Two transistors on a print head's circuit board give off 7 W together. The board stands above an aluminium plate that can take up the heat. This part has to bridge the gap.

- From the plate's face, the board's underside is 10 mm up.
- The hot area on that underside measures 38 x 16 mm. An insulating pad of the same size and 3 W/m K covers it, 1.2 mm thick and meant to be squeezed to 1 mm.
- The plate has two M3 threads, 49 mm apart, in line with the hot area's long side and centred on it.
- The part is fitted before the board. Nothing metallic may touch the board.
- The temperature drop through the part should stay below 2 K.
- The printer sells at 200 a year and has one of these.

Ten millimetres less the squeezed pad leaves 9 mm, so the block is 9 mm high. As a bar of 6061-T6 under the full 38 x 16 mm, it drops 7 x 0.009 / (167 x 0.000608) = 0.6 K. The pad adds about 4 K, so a better metal for the block would gain little.

The bar is 16 mm wide like the hot area, and 59 mm long, to reach the two threads. The screw heads sink into 6.5 mm counterbores, 4 mm deep, and end 1 mm below the top face. That keeps them off the board. The counterbores start 2 mm beyond the pad's ends, so the whole pad lies on solid metal.

Height matters here, because it sets the squeeze on the pad, so the bar is milled. It is left bare: anodising would only add a layer in the heat's way.

CAD program (CadQuery, mm):

```python
"""Heat block. Leads the firing transistors' heat from under the board into the head plate."""

import cadquery as cq

CLEARANCE = {3: 3.4, 4: 4.5, 5: 5.5}
HEAT_PAD_W = 16
HEAT_PAD_T = 1
HEAT_BLOCK_L, HEAT_BLOCK_PITCH, HEAT_BLOCK_SEAT = 59, 49, 5
BOARD_SPACER_L = 10

t = BOARD_SPACER_L - HEAT_PAD_T

bar = (
    cq.Workplane("XY")
    .box(HEAT_BLOCK_L, HEAT_PAD_W, t, centered=(True, True, False))
    .edges("|Z")
    .fillet(2)
)

result = (
    bar.faces(">Z")
    .workplane(origin=(0, 0, t))
    .pushPoints([(-HEAT_BLOCK_PITCH / 2, 0), (HEAT_BLOCK_PITCH / 2, 0)])
    .cboreHole(CLEARANCE[3], 6.5, t - HEAT_BLOCK_SEAT)
)
```
